Six rods carry this moving centrepiece of a delta robot, with the tool's bearings below and its motor on top. Datum: the plane of the rods' balls, on the central axis.

- Balls: three pairs at 120°, each pair 46 mm from the axis and 80 mm apart. Studs seat 15 mm inside the ball centres: 10 mm pilot, M8 thread to 18 mm.
- Below: a bearing sleeve, 32 mm across and 16.7 mm long, up to z -0.3; its flange has three M3 screws on a 52 mm circle.
- Above: a gear ring with a 30 mm pilot and four M2.5 on a 35 mm circle; a motor foot, 50 mm across, with four M2.5 on 45 mm. Both sit at z 9.5.
- Vacuum arrives from above by an M5 elbow and must reach a gallery round the sleeve at z -10.1. The hose must pass between the rods.
- Up to 650 N per rod; 10 g, so low mass.
- 150 a year.

Bearing bore, gear pilot and ball seats must agree with one another, and low mass matters. One piece milled from 6061 plate gives both without a casting pattern.

The body is 70 mm across, from z -17 to 9.5. Three crossbars grow out of it, 50 mm long and 19 mm high, with rounded outer edges. Their end faces are the stud seats, each with a 10 mm bore 6.5 mm deep and the M8 thread behind.

From below, a 32 mm bore runs up to z 0 and has a long lead-in for the sleeve's seals. From above, a 30 mm pilot meets it.

The M5 port stands 29.5 mm from the axis, just outside the motor's foot, midway between two pairs of rods. A 3 mm way leads down from it, and a 2.5 mm cross way, drilled from outside, leads to the sleeve's gallery. Its outer end is tapped M3 for a plug. Straight drilling thus makes the whole passage.

The seal above the gallery slides over the cross way's mouth as the sleeve goes in. The bore squeezes that seal by 0.3 mm, so it can swell into the mouth by as much, and a sharp edge would nick the rubber and let the vacuum leak. The mouth's edge in the 32 mm bore therefore has a smooth 0.3 mm radius.

CAD program (build123d, mm):

```python
"""Platform."""

from math import cos, radians, sin, tan
from build123d import *

PLATFORM_R = 46
ARM_TURNS = (0, 120, 240)
LEAD_IN = 0.5
PITCH = {2: 0.4, 2.5: 0.45, 3: 0.5, 4: 0.7, 5: 0.8, 6: 1, 8: 1.25, 10: 1.5, 12: 1.75}
CORE = {2: 1.6, 2.5: 2.05, 3: 2.5, 4: 3.3, 5: 4.2, 6: 5, 8: 6.8, 10: 8.5, 12: 10.2}
RUN_OUT, DRILL_POINT = 3, 140  # pitches drilled past a thread; carbide drills
UP = (Align.CENTER, Align.CENTER, Align.MIN)
DOWN = (Align.CENTER, Align.CENTER, Align.MAX)


def polar(r, angle):
    return r * cos(radians(angle)), r * sin(radians(angle))


def ring(d, count, start=0):
    """Points evenly spaced on a circle of diameter d."""
    return [polar(d / 2, start + 360 * i / count) for i in range(count)]


TUBE_D = 50
BAR_W, BAR_R = 19, 8
STUD_PILOT = 10
STUD_THREAD = 8
STUD_SINK = 6.5
BODY_D = 70
BODY_LOW = -17
WEB_R = 6
B6803 = (17, 26, 5)
PAIR_GAP = 9.6
SHIM = 0.3
PAIR_UPPER_Z = -SHIM - B6803[2]
GALLERY_Z = PAIR_UPPER_Z - PAIR_GAP / 2
SLEEVE_D = 32
SPLINE_PILOT = 30
LEAD_ANGLE, FOOT_PCD = 150, 45  # plug and hose point between two pairs of rods
SPLINE_HOLES = ring(35, 4, LEAD_ANGLE)
FOOT_HOLES = ring(FOOT_PCD, 4, LEAD_ANGLE + 45)
RETAINER_HOLES = ring(52, 3, 90)
AIR_AT = polar(29.5, LEAD_ANGLE)
AIR_PORT = (5, 6)
AIR_WAY = 3
AIR_PAST = 2
AIR_PLUG = (3, 3)
AIR_PLUG_THREAD = 3.9
AIR_EASE = 0.3  # radius of the cross way's mouth in the sleeve's bore, which a seal slides over
SEAL_RAMP = LEAD_IN / tan(radians(30))


def half(points):
    """Half section for a revolve about Z, from corners (diameter, z); a third number chamfers that corner."""
    flat, outline = [Vector(p[0] / 2, p[1]) for p in points], []
    for i, point in enumerate(points):
        neighbours = (flat[i - 1], flat[(i + 1) % len(flat)])
        outline += [flat[i] + (n - flat[i]).normalized() * point[2] for n in neighbours] if len(point) > 2 else [flat[i]]
    with BuildSketch(Plane.XZ) as section:
        with BuildLine():
            Polyline(outline, close=True)
        make_face()
    return section.sketch


def drilled_depth(d, depth):
    return depth + RUN_OUT * PITCH[d]


def Tapped(d, depth):
    """A blind thread below the current locations, with the tap drill's run-out and point."""
    floor = -drilled_depth(d, depth)
    point = floor - CORE[d] / 2 / tan(radians(DRILL_POINT / 2))
    section = half([(0, 0), (d, 0), (d, -depth), (CORE[d], -depth), (CORE[d], floor), (0, point)])
    return BasePartObject(Solid.revolve(section.face(), 360, Axis.Z), mode=Mode.SUBTRACT)


def Bore(d, depth, lead=0):
    """A flat-bottomed hole below the current locations, with a lead-in if asked."""
    mouth = [(d + 2 * lead, 0), (d, -lead)] if lead else [(d, 0)]
    return BasePartObject(Solid.revolve(half([(0, 0), *mouth, (d, -depth), (0, -depth)]).face(), 360, Axis.Z), mode=Mode.SUBTRACT)


def top(points, z=0):
    """Places on a face that looks up."""
    return [Pos(x, y, z) for x, y in points]


def under(points, z=0):
    """Places on a face that looks down."""
    return [Pos(x, y, z) * Rot(180, 0, 0) for x, y in points]


def radial(angle, r, z=0):
    """A place on a round wall, looking outward."""
    return Rot(0, 0, angle) * Pos(r, 0, z) * Rot(0, 90, 0)


def platform_plan():
    with BuildSketch() as plan:
        Circle(BODY_D / 2)
        with PolarLocations(0, 3):
            Rectangle(TUBE_D, PLATFORM_R + BAR_W / 2, align=(Align.CENTER, Align.MIN))
        fillet([v for v in plan.vertices() if abs(Vector(v).length - BODY_D / 2) < 0.01 and v.Y], WEB_R)
    return plan.sketch


with BuildPart() as platform:
    extrude(platform_plan(), amount=BAR_W / 2, both=True)
    fillet([e for e in platform.edges() if abs(e.length - TUBE_D) < 0.01], BAR_R)
    with Locations((0, 0, BODY_LOW)):
        Cylinder(BODY_D / 2, -BODY_LOW, align=UP)
    with Locations(under([(0, 0)], BODY_LOW)):
        Bore(SLEEVE_D, -BODY_LOW)
        Cone(SLEEVE_D / 2, SLEEVE_D / 2 + LEAD_IN, SEAL_RAMP, align=DOWN, mode=Mode.SUBTRACT)
    with Locations(top([(0, 0)], BAR_W / 2)):
        Bore(SPLINE_PILOT, BAR_W / 2, 0.3)
    with Locations(top([*SPLINE_HOLES, *FOOT_HOLES], BAR_W / 2)):
        Tapped(2.5, 7)
    with Locations(under(RETAINER_HOLES, BODY_LOW)):
        Tapped(3, 8)
    with Locations(top([AIR_AT], BAR_W / 2)):
        Tapped(*AIR_PORT)
        Bore(AIR_WAY, BAR_W / 2 - GALLERY_Z + AIR_PAST)
    with Locations(radial(LEAD_ANGLE, BODY_D / 2, GALLERY_Z)):
        Bore(AIR_PLUG[0], AIR_PLUG_THREAD)
        Bore(CORE[AIR_PLUG[0]], BODY_D / 2)
    fillet([e for e in platform.edges() if e.geom_type != GeomType.LINE and (e @ 0.5 - Vector(0, 0, GALLERY_Z)).length < SLEEVE_D / 2 + 0.1], AIR_EASE)
    with Locations([Rot(0, 0, a) * Pos(0, PLATFORM_R) * radial(side, TUBE_D / 2) for a in ARM_TURNS for side in (0, 180)]):
        Bore(STUD_PILOT, STUD_SINK, 0.3)
        Bore(STUD_THREAD, TUBE_D / 2 + 1)

result = platform.part
```
